Up the outer face of a robot's upper arm runs a cable groove, about 83 mm wide at its mouth, in a flat pad 166 mm wide. This part closes the stretch that people brush against. Heights are from the shoulder axis: it must cover the earth screw at 560 mm and the cables down to 400 mm, but leave the cable tie at 690 mm in reach. The cable sleeve lies 2 mm below the pad's face. Raised pads end at 354 mm, and round bosses of 26 mm stand 102 mm either side of the middle, at 385 and 620 mm. Someone may lean on it with 300 N. It comes off for inspection, and splash water reaches it. 2,000 are needed a year.

The pad is flat, so the cover can be a flat sheet with no bends. I laser cut it from 2.28 mm DC01 and powder coat it against the wet. The laser leaves its edges sharp, and they stand 2.28 mm proud of the pad where people brush against them. So I break them all by 0.3 mm, on both faces, before coating, which also helps the coat to cover them.

At 156 × 236 mm it spans from 367 to 603 mm above the shoulder. That covers the earth screw and stays 13 mm clear of the raised pads below. Its edges pass the round bosses by 11 mm.

Strength sets the thickness, though the sleeve lies only 2 mm below. For 300 N in the middle of an 83 mm span, with an 80 mm strip taking part, the sheet sinks about 0.2 mm. Its bending stress is about 90 MPa, and DC01 yields at 140 MPa or more; a 1.5 mm sheet would reach about 210 MPa and could stay bent.

Four 9 mm holes for M8 screws stand 64 mm either side of the middle, well outside the groove, where the pad is solid. The corners are rounded to 6 mm.

The part in OpenSCAD (millimetres):

```openscad
// Arm cover, drawn about its middle, which stands 485 mm above the shoulder axis. y points up the arm; z = 0 lies on the pad.

$fn = 96;
eps = 0.01;

M8_CLEAR = 9;

SHEET = 2.28;
EDGE_BREAK = 0.3;  // on cut edges that a hand meets
ARM_COVER_SIZE = [156, 236];
ARM_COVER_RADIUS = 6;
ARM_COVER_BOLTS = [64, 102];

module corners(u, v) {
    for (x = [-u, u], y = [-v, v])
        translate([x, y, 0]) children();
}

// A round post with both rims chamfered
module corner_post(r, thick) {
    translate([0, 0, EDGE_BREAK]) cylinder(r = r, h = thick - 2 * EDGE_BREAK);
    cylinder(r = r - EDGE_BREAK, h = thick);
}

module plate(size, radius, thick) {
    hull()
        corners(size.x / 2 - radius, size.y / 2 - radius)
            corner_post(radius, thick);
}

// A through hole with both mouths chamfered
module screw_hole(d, thick) {
    mouth = d / 2 + EDGE_BREAK + eps;
    rotate_extrude()
        polygon([
            [0, -eps],
            [mouth, -eps],
            [d / 2, EDGE_BREAK],
            [d / 2, thick - EDGE_BREAK],
            [mouth, thick + eps],
            [0, thick + eps]
        ]);
}

difference() {
    plate(ARM_COVER_SIZE, ARM_COVER_RADIUS, SHEET);  // edges broken before coating
    corners(ARM_COVER_BOLTS.x, ARM_COVER_BOLTS.y)
        screw_hole(M8_CLEAR, SHEET);
}
```
